In our solenoid gas valve the poppet is the piece that closes the seat. It screws into the armature from below, clamps a flat centring spring against it, and carries a rubber face. Heights are from the spring's underside.

- **Below:** seat lip, 6.0 to 6.3 mm in diameter, at −3.4 mm. The FKM face, 8 mm across and 1 mm thick, is moulded onto the poppet and sinks 0.1 mm onto the lip. The chamber is 18 mm wide.
- **Flat spring:** 0.15 mm thick, with a 5.48 mm hole that the poppet must centre. Its arms flex outside a 9 mm circle.
- **Armature:** 5.5 mm bore, 3 mm deep, for a 3.7 × 1 O-ring; M5 × 0.8 thread beyond.
- **Closing spring:** 3 mm outside, 0.4 mm wire, standing on the poppet's upper end at +8 mm.

Inlet gas, up to 10 bar gauge, must pass through the poppet into the armature, without leaking round it. Lift is 0.75 mm. The gas is dry nitrogen. Yearly need: 1,500.

One small piece has to seal, centre a spring, seat another and pass gas, so everything lies on one axis and is turned. The stock is 10 mm hexagon bar in 316L, which gives the spanner its flats, stands the heat of moulding the rubber and needs only passivating.

The lower face has a recess 8 mm wide and 1 mm deep for the rubber, leaving a 1 mm rim at the flats. Above the hexagon a collar, 8 mm across and 0.5 mm high, clamps the flat spring inside its 9 mm circle and keeps the hexagon's corners off the flexing arms.

A plain pilot of 5.46 mm passes through the spring into the armature's 5.5 mm bore, and centres both. The groove behind it has a 3.9 mm root. That leaves (5.5 − 3.9)/2 = 0.8 mm for the 1 mm O-ring, a 20% squeeze, and also gives the M5 thread its run-out.

The gas hole is 1.5 mm. The closing spring is 2.2 mm inside, so its whole wire rests on the end face.

CAD program (CadQuery, mm):

```python
"""Poppet. Its plain pilot centres the flat spring on the armature.

Here z = 0 is the lower face; the spring's underside, the brief's datum, is at z = 3.5.
The relief's "from" and "to" count from the spring's underside.
"""

from math import radians, sqrt, tan
import cadquery as cq

PLAY = 0.04
POPPET_HEX, POPPET_H, POPPET_STUD, HUB_D, HUB_H = 10, 3.5, 8, 8, 0.5
POPPET_RELIEF = (3.9, 1.5, 3)  # diameter, from, to
POPPET_TAP_D = 5
STUD_GLAND_D = 5.5
SEAL_D, SEAL_T = 8, 1
BALANCE_HOLE = 1.5


def turned(*points):
    """A turned piece, its half section given as (diameter, z) corners."""
    return (
        cq.Workplane("XZ")
        .polyline([(d / 2, z) for d, z in points])
        .close()
        .revolve(360, (0, 0, 0), (0, 1, 0))
    )


def hexagon(flats, z0, z1):
    """Spanner flats with their corners skimmed, and chamfered at 30 degrees."""
    face, crest = flats - 0.2, round(1.12 * flats, 1)
    drop = (crest - face) / 2 * tan(radians(30))
    blank = turned((0, z0), (face, z0), (crest, z0 + drop), (crest, z1 - drop), (face, z1), (0, z1))
    return (
        cq.Workplane("XY")
        .workplane(offset=z0)
        .polygon(6, 2 * flats / sqrt(3))
        .extrude(z1 - z0)
        .intersect(blank)
    )


(neck, land, run_out), tip, pilot = POPPET_RELIEF, POPPET_H + POPPET_STUD, STUD_GLAND_D - PLAY

result = (
    turned((0, 0), (HUB_D, 0), (HUB_D, POPPET_H), (pilot, POPPET_H), (pilot, POPPET_H + land),
           (neck, POPPET_H + land), (neck, POPPET_H + run_out), (POPPET_TAP_D, POPPET_H + run_out),
           (POPPET_TAP_D, tip - 0.6), (neck, tip), (0, tip))
    .union(hexagon(POPPET_HEX, 0, POPPET_H - HUB_H))
    .faces("<Z")
    .workplane(origin=(0, 0, 0))
    .cboreHole(BALANCE_HOLE, SEAL_D, SEAL_T)
)
```
